A satellite antenna stands on a round pole beside a square post on a rover. This part joins the two. Datum: the pole's lower end, on its axis.

- Pole: 16 mm diameter, upright, with two 6.6 mm cross holes at 20 and 55 mm above the datum.
- Post: a flat face 30 mm wide, parallel to the pole, with a T-slot down its middle for M6 slot nuts. Its top is 73 mm above the datum.
- The pole's axis may stand up to 20 mm from that face.
- The antenna sits about 373 mm above the datum, its middle 48 mm off the pole's axis, away from the post. Shoots can catch it with 50 N from any side.
- The pole must stay upright and not turn.
- Outdoors; fitted with hand tools.
- Yearly need: 1.

A round pole bolted straight to a flat face touches along a line and rocks. A block with a bore gives it a seat all round and a flat back for the post.

The block is sawn from 6061-T6 bar, 27 × 26 mm and 70 mm tall, nearly the full height that the post offers. Height helps: when 50 N pulls the antenna away from the post, the block levers on its bottom edge and the upper screw sees about 300 N, little for an M6.

The bore is 16.25 mm, so a coated pole slides in. At least 4.9 mm of wall is left round it, but for the hinge described below, and 5.9 mm towards the post. Two 6.6 mm holes run through block and pole in line. The same two screws therefore clamp the block and hold the pole at its height. In a whole block they wouldn't keep it from turning: that can't close on the pole, and an M6 in a 6.6 mm hole leaves it about 2° of turn either way, besides 0.2° of lean in the bore. So once the block is bored and drilled, a 1 mm saw cut over its full height, parallel to the flat back, opens one side wall into the bore. A groove of the same width, 2.9 mm deep, leaves 2 mm of the other wall as a hinge, and the block stays in one piece. The screws pinch the pole between the halves. On a bare pole the front half tips by 1.6°, which the 6.6 mm holes allow, and the cut closes by 0.6 mm at its mouth. Bending the hinge, at a yield of 276 MPa, takes 1.1 kN from each screw; without the groove it would take over 5 kN. 50 N across the antenna's middle, 48 mm off the axis, turns the pole with 2.4 N m. At a friction of 0.15 on both sides of the pole, another 0.5 kN from each screw holds that. The sum of 1.6 kN is about half of what an M6 gives at 4 N m.

The model, in build123d:

```python
"""Pole saddle."""

from build123d import *

UP = (Align.CENTER, Align.CENTER, Align.MIN)
CLEAR = {3: 3.4, 4: 4.5, 5: 5.5, 6: 6.6, 8: 9, 10: 11, 12: 13.5}  # ISO 273 medium
SMALL = 30
POLE_D = 16
POLE_OFF = 29
POLE_BOLTS = (20, 55)
SAW_CUT, HINGE_T = 1, 2  # the cut's mouth closes by 0.6


def box_points(x0, y0, x1, y1, r=0, r_top=None):
    r_top = r if r_top is None else r_top
    return [(x0, y0, r), (x1, y0, r), (x1, y1, r_top), (x0, y1, r_top)]


def outline(points):
    """A sketch through (x, y) or (x, y, corner radius)."""
    if sum(a[0] * b[1] - b[0] * a[1] for a, b in zip(points, [*points[1:], points[0]])) < 0:
        points = points[::-1]
    with BuildSketch(mode=Mode.PRIVATE) as sketch:
        Polygon(*[p[:2] for p in points], align=None)
        for x, y, r in (p for p in points if len(p) > 2 and p[2]):
            fillet(sketch.vertices().sort_by_distance((x, y, 0))[0], r)
    return sketch.sketch


def plate(points, thick, plane=Plane.XY, mode=Mode.ADD):
    extrude(plane * outline(points), thick, dir=plane.z_dir, mode=mode)


def bosses(d, spots, high, plane=Plane.XY, mode=Mode.ADD):
    with Locations(*[plane.location * Pos(*spot) for spot in spots]):
        Cylinder(d / 2, high, align=UP, mode=mode)


def holes(d, spots, deep, plane=Plane.XY):
    """Holes that start on the plane and run along its normal."""
    bosses(d, spots, deep, plane, Mode.SUBTRACT)


CENTRE = [(0, 0)]

with BuildPart() as part:
    plate(box_points(SMALL / 2 - POLE_OFF, -13, 13, 13, 3), 70)
    holes(POLE_D + 0.25, CENTRE, 70)
    holes(CLEAR[6], [(0, z) for z in POLE_BOLTS], 2 * POLE_D, Plane.YZ.offset(-POLE_D))
    for low, high in ((-POLE_D, 0), ((POLE_D + 0.25) / 2 + HINGE_T, POLE_D)):  # one wall is cut, the other left as a hinge: the screws pinch the pole
        plate(box_points(-SAW_CUT / 2, low, SAW_CUT / 2, high), 70, mode=Mode.SUBTRACT)

result = part.part
```
